This part locks a handcuff's toothed bow. Datum: the bow's pivot, y toward the lock; angles clockwise from +y.

It turns on a 3.1 mm pin at (15.6, 66.1), between cheeks 4.3 mm apart. The bow's teeth have 2.25° pitch, roots at radius 62.6 and crests at 64.6 (sharp), flanks undercut 8°, one flank at -3°. The bow closes clockwise and pulls back with up to 1,100 N.

With the bow out, the pawl rests on a ledge at y = 66.3, left of x = -11.3. A key at (-16.4, 68.1), barrel 3.4 mm and bit reach 3.5 mm, lifts it from below.

Above slides a bar: underside y = 73.2, but 72.3 from its land to x = 0.8, 71.6 right of x = 13.6 and 70.7 left of -12.5. Its land, y = 71.25, stands at x = -8.2 to -6.3, or when set at -11 to -9.1, to block the pawl. A hairpin spring lies on the pawl, foot at y = 68.7 from x = -3.9, bend ending at x = 11.7. The side wall is at x = 19.2. 100,000 a year.

Three teeth share the load at most notches, but at the first and last only one is engaged. Between the rounded tips its flat flank bears over 0.83 mm and sees 1,100 / (0.83 × 4) = 331 MPa, so the pawl is C45 at 48 HRC, 4 mm thick. It is blanked and drilled, then its teeth and the nose's underside are broached. After that it is hardened, nickel plated and baked at once, as hydrogen from the plating bath can crack steel this hard.

The nose reaches x = -14.2, just short of the key's barrel. It rests on the ledge, which leaves 0.24 mm over the bow's ramps so the pawl can always drop fully.

A lug with its top at y = 71 does two jobs. With the bar set, only 0.25 mm separates it from the land, so the teeth stay in mesh. With the bar free, it allows 4.7° of lift, which clears the nearest tooth by about 0.27 mm.

The spring's foot sits between a 0.8 mm step and a wall, so it cannot walk. The hole is 3.3 mm, for a free fit on the pin.

The part in OpenSCAD (millimetres):

```openscad
// Pawl. Drawn about the bow's pivot, on which its teeth are centred.

$fn = 96;
ARC_STEPS = 24;

LOCK_T = 4;  // bow, pawl and bar
PLAY = 0.1;
PAWL_AT = [15.6, 66.1];
PIN_COLLAR = 3.1;  // trapped between the plates, it carries the pawl
TOOTH_PITCH = 2.25;
TIP_R = 64.6;  // to the sharp corners
ROOT_R = 62.6;
TOOTH_ROUND = 0.2;  // tips and roots
UNDERCUT = 8;  // a pull on the bow draws the pawl in
TRACK_R = 64.7;  // the pawl's belly clears the bow's teeth by this arc
LEDGE_Y = 66.3;
PAWL_TEETH = 3;
PAWL_FLANK = -3;
PAWL_BOSS = 3.1;
HEEL_ROUND = 2.5;
BACKLASH = 0.22;  // degrees at the flank: room for the pawl to drop
RAMP_GAP = 0.24;  // mm over the ramp, likewise
NOSE_X = -14.2;
NOSE_T = 1.7;
LUG_X = [-11.8, -9];
LUG_FOOT = 68.4;
LUG_TOP = 71;
SEAT_X = [-4.2, 11.9];  // the spring's seat in the pawl
SEAT_Y = 68.7;
SEAT_STEP = 0.8;
SEAT_TOP = 71;
SPRING_R = 1.3;

function polar(r, angle) = r * [sin(angle), cos(angle)];

function unit(v) = v / norm(v);

function direction(v) = atan2(v.y, v.x);

function arc(centre, r, from, to) =
    [for (i = [0:ARC_STEPS])
        let (a = from + (to - from) * i / ARC_STEPS)
        centre + r * [cos(a), sin(a)]];

// Fillets the corner p between straight edges from a and to b.
function round_off(a, p, b, r) =
    r == 0 ? [p] :
    let (
        u = unit(a - p),
        v = unit(b - p),
        half = acos(u * v) / 2,
        centre = p + unit(u + v) * r / sin(half),
        from = direction(p + u * r / tan(half) - centre),
        turn = sign(cross(p - a, b - p)) * (180 - 2 * half)
    )
    arc(centre, r, from, from + turn);

// Root and tip of each tooth's steep flank, in the closing direction.
function ratchet(first, count) =
    let (lean = (TIP_R - ROOT_R) * tan(UNDERCUT) / ROOT_R * 180 / PI / 2)
    [for (k = [0:count - 1],
          point = [polar(ROOT_R, first + k * TOOTH_PITCH + lean),
                   polar(TIP_R, first + k * TOOTH_PITCH - lean)])
        point];

x = PAWL_AT.x;
flanks = ratchet(PAWL_FLANK - PAWL_TEETH * TOOTH_PITCH - BACKLASH, PAWL_TEETH + 1);
teeth = [for (i = [1:len(flanks) - 2]) flanks[i] + [0, RAMP_GAP]];
ramp_start = teeth[0] + (teeth[1] - teeth[0]) / 6;  // the first ramp starts just above the bow's crests
front = ramp_start.x;
step = SEAT_Y + SEAT_STEP;
back = LEDGE_Y + NOSE_T;
belly = polar(TRACK_R, PAWL_FLANK - BACKLASH - 0.1);
heel = [x + PAWL_BOSS, sqrt(pow(TRACK_R, 2) - pow(x + PAWL_BOSS, 2))];

// Each corner with its fillet radius, from heel to belly
corners = [
    [heel, 0],
    [[x + PAWL_BOSS, SEAT_TOP], PAWL_BOSS],
    [[SEAT_X[1], SEAT_TOP], 0.5],
    [[SEAT_X[1], SEAT_Y], SPRING_R],
    [[SEAT_X[0], SEAT_Y], 0],
    [[SEAT_X[0], step], 0],
    [[LUG_X[1], LUG_FOOT], 0.5],
    [[LUG_X[1], LUG_TOP], 0.4],
    [[LUG_X[0], LUG_TOP], 0.8],
    [[LUG_X[0] - 0.8, back], 0.5],
    [[NOSE_X, back], 0.8],
    [[NOSE_X, LEDGE_Y], 0.3],
    [[front, LEDGE_Y], 0.3],
    [ramp_start, 0],
    for (i = [1:len(teeth) - 1]) [teeth[i], TOOTH_ROUND],
    [belly, 0]
];

// The fillet at the belly touches the last flank and the track from below
flank = unit(belly - teeth[len(teeth) - 1]);
normal = [flank.y, -flank.x];
reach = belly * normal + TOOTH_ROUND;
belly_centre = normal * reach + flank * sqrt(pow(TRACK_R - TOOTH_ROUND, 2) - pow(reach, 2));

// The fillet at the heel touches the track from above and the pawl's end
heel_centre_x = heel.x - HEEL_ROUND;
heel_centre = [heel_centre_x, sqrt(pow(TRACK_R + HEEL_ROUND, 2) - pow(heel_centre_x, 2))];

track = arc([0, 0], TRACK_R, direction(belly_centre), direction(heel_centre));

module outline() {
    polygon([
        for (i = [1:len(corners) - 2])
            each round_off(corners[i - 1][0], corners[i][0], corners[i + 1][0], corners[i][1]),
        each arc(belly_centre, TOOTH_ROUND, direction(normal) + 180, direction(belly_centre)),
        for (i = [1:len(track) - 2]) track[i],
        each arc(heel_centre, HEEL_ROUND, direction(heel_centre) + 180, 360)
    ]);
}

module pin_hole() {
    translate(PAWL_AT)
        circle(d = PIN_COLLAR + 2 * PLAY);
}

module pawl() {
    linear_extrude(LOCK_T)
        difference() {
            outline();
            pin_hole();
        }
}

pawl();
```
